People lean on the sheet fender over a mower's track. This part carries that weight back into the cover's side.

- Datum: the cover's upright outer face and its lower edge.
- The cover and fender are 1.5 mm weldable sheet steel.
- At this station the fender's underside is level, 40.7 mm above the datum, out to 109 mm. It then falls straight to 13 mm above the datum at 153.5 mm out, where the fender's outer skirt hangs down.
- A hand presses with 300 N at the outer edge.
- The track's moving tread passes 79 mm below the datum and throws up mud.
- The underside is visible only from the ground.
- 300 a year.

The load is a cantilever, 300 N at 153.5 mm, or 46 N m at the cover. A flat plate on edge is the lightest thing that resists it, so I cut a bracket from 1.9 mm DC01 sheet, which welds to the thin cover and fender. One laser cut makes it, with no folds.

Its top edge follows the fender's underside: level first, then sloping down to the tip. The lower edge is nearly level, starting 1 mm above the cover's edge. That leaves 39.7 mm of depth at the root, where the moment is greatest, and 14 mm at the tip.

At the root the modulus is 1.9 × 39.7² / 6 = 499 mm³, so the plate alone sees 92 MPa, below the 140 MPa at which soft sheet may start to yield. The fender welded along its top adds to that. The tread stays about 78 mm away.

CAD program (CadQuery, mm):

```python
"""Fender rib. The fender is worked out with x rearward, y outward and z up.
The rib is then drawn with x outward and y up; the cover's outer face is at x = 444, its lower edge at y = 472."""

import math
import cadquery as cq

GA16 = 1.52
GA14 = 1.9
TOP_Z = 640
COVER_Y = 444
SKIRT_Z = 472
SEAM_X = (83, 550)
NOSE_SLOPE = 20.3
MIDDLE_SLOPE = 5.1
FENDER_Y, FENDER_DEPTH, FENDER_CREASE_X = 599, 109, 452
FENDER_RIB_X, FENDER_RIB_TIP = 350, 14


def sin(a):
    return math.sin(math.radians(a))


def cos(a):
    return math.cos(math.radians(a))


def tan(a):
    return math.tan(math.radians(a))


SEAM_Z = (TOP_Z - (SEAM_X[1] - SEAM_X[0]) * tan(MIDDLE_SLOPE), TOP_Z)
MITRE = (NOSE_SLOPE + MIDDLE_SLOPE) / 2

# The crease starts on the front seam at the cover and runs out to the fender's side
depth = FENDER_DEPTH / cos(MITRE - MIDDLE_SLOPE)
x, z = SEAM_X[0] + depth * sin(MITRE), SEAM_Z[0] - depth * cos(MITRE)
crease = cq.Vector(FENDER_CREASE_X - x, FENDER_Y - COVER_Y, (FENDER_CREASE_X - x) * tan(MIDDLE_SLOPE))
start = cq.Vector(x, COVER_Y, z)

knee, out = start + crease * ((FENDER_RIB_X - x) / crease.x), FENDER_Y - GA16

# The front facet falls from the crease at the nose's slope
edge = start + crease * ((out - COVER_Y) / crease.y)
tip = edge.z + (FENDER_RIB_X - edge.x) * tan(NOSE_SLOPE)

result = (
    cq.Workplane("XY")
    .polyline([(COVER_Y, SKIRT_Z + 1), (out, tip - FENDER_RIB_TIP), (out, tip), (knee.y, knee.z), (COVER_Y, knee.z)])
    .close()
    .extrude(GA14)
)
```
